Two parallel shafts in a robot's wrist, 112.5 mm apart, must turn at equal speed in opposite directions. Each carries one of these gears, so we need 120 a year.

Take the outer face of the shaft's ball bearing as zero. The gear's inner end rests there, on an inner ring 20.8 mm across; the outer ring, which begins at 23.8 mm, must stay free. Screw heads round the bearing rise to 5 mm. A circlip holds the gear's outer end; its groove in the shaft begins at 26 mm. A cover closes the room at 30 mm. The room round each shaft is 122 mm across and holds oil.

The shaft's seat is 15.02 mm in diameter, with a 5 x 5 x 12 mm key centred at 17 mm that stands 2 mm proud. Peak torque is 22 N m, speed up to 3,700 rpm, with many reversals. A 101:1 reducer follows.

Equal speeds on a 112.5 mm centre distance mean two equal gears of that pitch diameter. Module 2.5 gives 45 teeth and a tip diameter of 117.5 mm, about 2 mm clear of the room's wall.

The teeth are 18 mm wide, from 8 to 26 mm, which clears the screw heads by 3 mm and the cover by 4. A hub 22.6 mm across fills the first 8 mm and touches only the bearing's inner ring. The key lies under the teeth, where there is plenty of steel around it.

The peak tooth force is just 22 / 0.056 = 390 N. Wear from reversals matters more, so the gear is 42CrMo4, hobbed and hardened. At 3,700 rpm the teeth run at 22 m/s, so their flanks are ground after hardening, which distorts them. The 15 mm bore is ground and shrinks on to the shaft. Each tooth is 0.12 mm thin for backlash; the reducer behind divides that play by 101.

The model, in build123d:

```python
"""Ear gear. The bearing's outer face, zero in the brief, lies at z = 108; z points to the cover."""

import math
from dataclasses import dataclass
from functools import cache
from build123d import *

HERE = Location()
CUT = Mode.SUBTRACT
LEAD_IN = 0.5  # chamfer on every seat, spigot and shaft end
SLIP = 0.04  # added to the blank's diameter, so that the tooth outline alone sets the tips


def polar(radius, angle):
    return radius * math.cos(math.radians(angle)), radius * math.sin(math.radians(angle))


@dataclass(frozen=True)
class Turned:
    """A piece off the lathe: steps (diameter, from, to) outside and inside, with grooves and threads likewise.
    A taper (z, rise) leads a seal over the edge there, at 20 degrees."""
    outside: tuple
    inside: tuple = ()
    grooves: tuple = ()
    inner_grooves: tuple = ()
    threads: tuple = ()
    inner_threads: tuple = ()
    tapers: tuple = ()
    inner_tapers: tuple = ()


WRIST_MODULE = 2.5
KEY, KEY_SEAT, KEY_ROOM = (5, 5, 12), {15: 3, 32: 2.5, 50: 2.5}, 0.2
EAR_TEETH, EAR_GEAR_Z = 45, (108, 116, 134)


def disc(d, z0, z1, at=HERE, mode=Mode.ADD, spots=((0, 0),)):
    with Locations(*[at * Pos(x, y, (z0 + z1) / 2) for x, y in spots]):
        Cylinder(d / 2, abs(z1 - z0), mode=mode)


def block(x0, x1, y0, y1, z0, z1, at=HERE, mode=Mode.ADD):
    with Locations(at * Pos((x0 + x1) / 2, (y0 + y1) / 2, (z0 + z1) / 2)):
        Box(abs(x1 - x0), abs(y1 - y0), abs(z1 - z0), mode=mode)


def slab(sketch, z0, z1, at=HERE, mode=Mode.ADD):
    extrude(at * Pos(0, 0, z0) * sketch, z1 - z0, dir=Plane(at).z_dir, mode=mode)


def polygon(points):
    turn = sum(a[0] * b[1] - a[1] * b[0] for a, b in zip(points, [*points[1:], points[0]]))
    return Face(Wire.make_polygon(points if turn > 0 else points[::-1]))


def revolved(profile):
    return Solid.revolve(Plane.XZ * polygon(profile), 360, Axis.Z)


def spun(profile, at=HERE, mode=Mode.ADD):
    """Revolves a closed profile of (radius, z)."""
    add(at * revolved(profile), mode=mode)


def to_axis(profile):
    return [(0, profile[0][1]), *profile, (0, profile[-1][1])]


def stepped(steps, side, tapers=()):
    """The (radius, z) line of turned steps with their edges broken; side is 1 outside and -1 inside."""
    line, slopes = [], {z: (rise, round(rise / math.tan(math.radians(20)), 1)) for z, rise in tapers}
    for k, (d, z0, z1) in enumerate(steps):
        drops = [side * (d - steps[j][0]) / 2 if 0 <= j < len(steps) else 2 for j in (k - 1, k + 1)]
        (a, u), (b, v) = (slopes.get(z, (LEAD_IN, LEAD_IN)) if drop > 1.2 else (0, 0) for drop, z in zip(drops, (z0, z1)))
        line += [(d / 2 - side * a, z0)] * bool(a) + [(d / 2, z0 + u), (d / 2, z1 - v)] + [(d / 2 - side * b, z1)] * bool(b)
    return line


def bore_line(piece):
    line = stepped(piece.inside, -1, piece.inner_tapers)
    blind = line and line[0][1] > piece.outside[0][1]
    return [(line[1][0], line[0][1]), *line[2:]] if blind else line


def turned(piece):
    spun(to_axis(stepped(piece.outside, 1, piece.tapers)))
    if piece.inside:
        spun(to_axis(bore_line(piece)), mode=CUT)
    for d, z0, z1 in piece.grooves:
        spun([(d / 2, z0), (d, z0), (d, z1), (d / 2, z1)], mode=CUT)
    for d, z0, z1 in piece.inner_grooves:
        disc(d, z0, z1, mode=CUT)


def hub_key(bore):
    """Width of the key in that bore, and the radius of its top."""
    return KEY[0], bore / 2 + KEY[1] - KEY_SEAT[bore]


def keyed_bore(bore, key, z0, z1):
    disc(bore, z0, z1, mode=CUT)
    block(0, key[1] + KEY_ROOM, -key[0] / 2, key[0] / 2, z0, z1, mode=CUT)


BACKLASH = 0.12


@cache
def teeth(module, count, backlash=BACKLASH, room=0.0):
    """An involute spur outline, 20 degrees, with a tooth on +x; 'room' lengthens the teeth."""
    pitch, angle = module * count / 2, math.radians(20)
    base, root = pitch * math.cos(angle), pitch - 1.25 * module
    involute = lambda a: math.tan(a) - a
    half = lambda r: math.degrees((math.pi / 2 - backlash / module) / count + involute(angle) - involute(math.acos(base / r)))
    start = max(base, root)
    radii = (start, (start + pitch + module) / 2, pitch + module + room)
    with BuildSketch(mode=Mode.PRIVATE) as plan:
        with BuildLine(mode=Mode.PRIVATE) as tooth:
            up, down = ([polar(r, side * half(r)) for r in radii] for side in (-1, 1))
            ThreePointArc(*up)
            Line(up[-1], down[-1])
            ThreePointArc(*down[::-1])
            gap = (half(start), 360 / count - half(start))
            Polyline(*dict.fromkeys([down[0], polar(root, gap[0]), polar(root, gap[1]), polar(start, gap[1])]))
        make_face([edge.rotate(Axis.Z, 360 * k / count) for k in range(count) for edge in tooth.edges()])
    return plan.sketch


def gear_blank(module, count, z0, z1, bore, key, *hubs):
    steps = sorted([(module * (count + 2) + SLIP, z0, z1), *hubs], key=lambda step: step[1])
    return Turned(tuple(steps), ((bore, steps[0][1], steps[-1][2]),))


def spur_gear(module, count, z0, z1, bore, key, *hubs):
    with BuildPart() as gear:
        turned(gear_blank(module, count, z0, z1, bore, key, *hubs))
        slab(teeth(module, count), -200, 200, mode=Mode.INTERSECT)
        keyed_bore(bore, key, -200, 200)
    return gear.part


EAR_GEAR = (WRIST_MODULE, EAR_TEETH, *EAR_GEAR_Z[1:], 15, hub_key(15), (22.6, *EAR_GEAR_Z[:2]))

result = spur_gear(*EAR_GEAR)
```
